Joins a small gear motor to whatever a child plugs on outside its housing.

- z runs along the shaft from the motor's front face; mm.
- Motor shaft: 3.0 in diameter with a flat leaving 2.5, flat from z 1 to its end at z 9.3.
- Housing wall: z 2.7 to 4.1, with a round opening of 8.65 split along its diameter. The coupling turns in it, and is laid in before the housing closes.
- Driven brick plate: underside at z 15.2. It accepts a stud 8.2 across and 3.5 high.
- A cross-shaped peg, 4.8 over 1.8 ribs with a 3.6 core, passes through the plate and starts at z 10.7. It carries the torque.
- Torque 0.09 N m at stall, 70 rpm, dry.
- Children pull the plate off by hand; the coupling must stay on.
- 20,000 a year.

This piece turns in a plastic wall without grease and takes a peg pushed in by hand, so I use acetal, injection moulded with a pin from each end.

It is 17.7 mm long. The shaft's D-shaped bore is 8.5 mm deep and the cross socket 8.1 mm, with 1.1 mm left between them. At stall the flat has to resist 90 N mm. Taking the push on one half of it, rising toward the edge, 90 / 0.745 = 121 N over 9.3 mm² gives 13 MPa on average and 26 MPa at the edge, within acetal's strength. The peg's four ribs take 90 / (4 x 1.9) = 12 N each over about 5 mm², some 2 MPa.

Pulling off the plate would also pull the coupling off the shaft. A collar of 9.6 mm just inside the wall prevents that; it cannot pass the 8.65 mm opening, and runs 0.3 mm clear of the wall. Through the wall the body is about 8.5 mm across, leaving 0.2 mm of play. It tapers to 8.2 mm for the last 3.5 mm, which is the stud.

CAD program (FreeCAD, mm):

```python
"""Coupling. On the gear motor's flat; its end is a stud with a cross socket. Here z = 0 is the end toward the motor, 1 mm in front of the motor's face."""

import math
import FreeCAD as App
import Part
from FreeCAD import Vector

PITCH = 16
PLATE = 8
GAP = 0.1  # a side, between neighbours
EDGE = 0.4
DRAFT = 0.6
STUD_D, STUD_H = 8.2, 3.5
GRIP = 0.04
AXLE_D = 4.8
AXLE_RIB = 1.8
AXLE_CORE = 3.6
PEG = 16
CUBE_X = PITCH
CUBE_WALL = 1.4
N20_FACE = 11.8
N20_SHAFT = 9.3
CRANK_X = 43


def lean(height, angle=DRAFT):
    return abs(height) * math.tan(math.radians(angle))


def drafted(d, start, end, angle=DRAFT):
    """Extrudes a disc from one height to the other, narrowing by the draft."""
    return Part.makeCone(d / 2, d / 2 - lean(end - start, angle), abs(end - start), Vector(0, 0, start), Vector(0, 0, end - start))


def cross(start, end, ribs=0, tips=0, angle=DRAFT):
    """The kit's axle section from one height to the other, with its ribs and their tips widened by so much at the start."""
    length = AXLE_D + 1
    wide = (AXLE_RIB + ribs) / 2
    narrow = wide - lean(end - start, angle)
    outline = Part.makePolygon([
        Vector(-length / 2, -wide, start),
        Vector(-length / 2, wide, start),
        Vector(-length / 2, narrow, end),
        Vector(-length / 2, -narrow, end),
        Vector(-length / 2, -wide, start),
    ])
    rib = Part.Face(outline).extrude(Vector(length, 0, 0))
    other_rib = rib.rotated(Vector(0, 0, 0), Vector(0, 0, 1), 90)
    core = drafted(AXLE_CORE + ribs, start, end, angle)
    # The cone's seam is turned to lie between the ribs
    envelope = drafted(AXLE_D + tips, start, end, angle).rotated(Vector(0, 0, 0), Vector(0, 0, 1), 45)
    return rib.multiFuse([other_rib, core]).removeSplitter().common(envelope)


def cross_holes(places, mouth, floor, grip=GRIP):
    """Holes that narrow from the mouth, and at their waist grip an axle by the tips of its ribs."""
    flare = 2 * lean(floor - mouth)
    pin = cross(mouth, floor, 0.1 + flare, flare - grip)
    return [pin.translated(Vector(x, y, 0)) for x, y in places]


COUPLING_X = N20_FACE + 1
COUPLING_L, COLLAR = CRANK_X + STUD_H - CUBE_X - COUPLING_X, PITCH - GAP - CUBE_WALL - 0.3 - COUPLING_X


def n20_shaft_hole(d, depth):
    """The motor shaft's D section from z = 0 up, narrowing by the draft."""
    flat = d / 2 - 0.5
    outline = Part.makePolygon([
        Vector(-d, -d, 0),
        Vector(flat, -d, 0),
        Vector(flat - lean(depth), -d, depth),
        Vector(-d, -d, depth),
        Vector(-d, -d, 0),
    ])
    return drafted(d, 0, depth).common(Part.Face(outline).extrude(Vector(0, 2 * d, 0)))


r, bore = STUD_D / 2, N20_SHAFT - 0.8
shoulder = COUPLING_L - STUD_H

collar = Part.makeCylinder(r + 0.7, COLLAR)
neck = Part.makeCone(r + lean(shoulder - COLLAR), r, shoulder - COLLAR, Vector(0, 0, COLLAR))
stud = Part.makeCylinder(r, STUD_H, Vector(0, 0, shoulder))
stud = stud.makeFillet(EDGE, [e for e in stud.Edges if e.CenterOfMass.z > COUPLING_L - 0.01])
part = collar.multiFuse([neck, stud]).removeSplitter()

part = part.cut(n20_shaft_hole(3 - GRIP + 2 * lean(bore - 1.7), bore))
part = part.cut(cross_holes([(0, 0)], COUPLING_L, CRANK_X + PLATE + STUD_H - PEG - CUBE_X - COUPLING_X - 0.1))

result = part.removeSplitter()
Part.show(result)
```
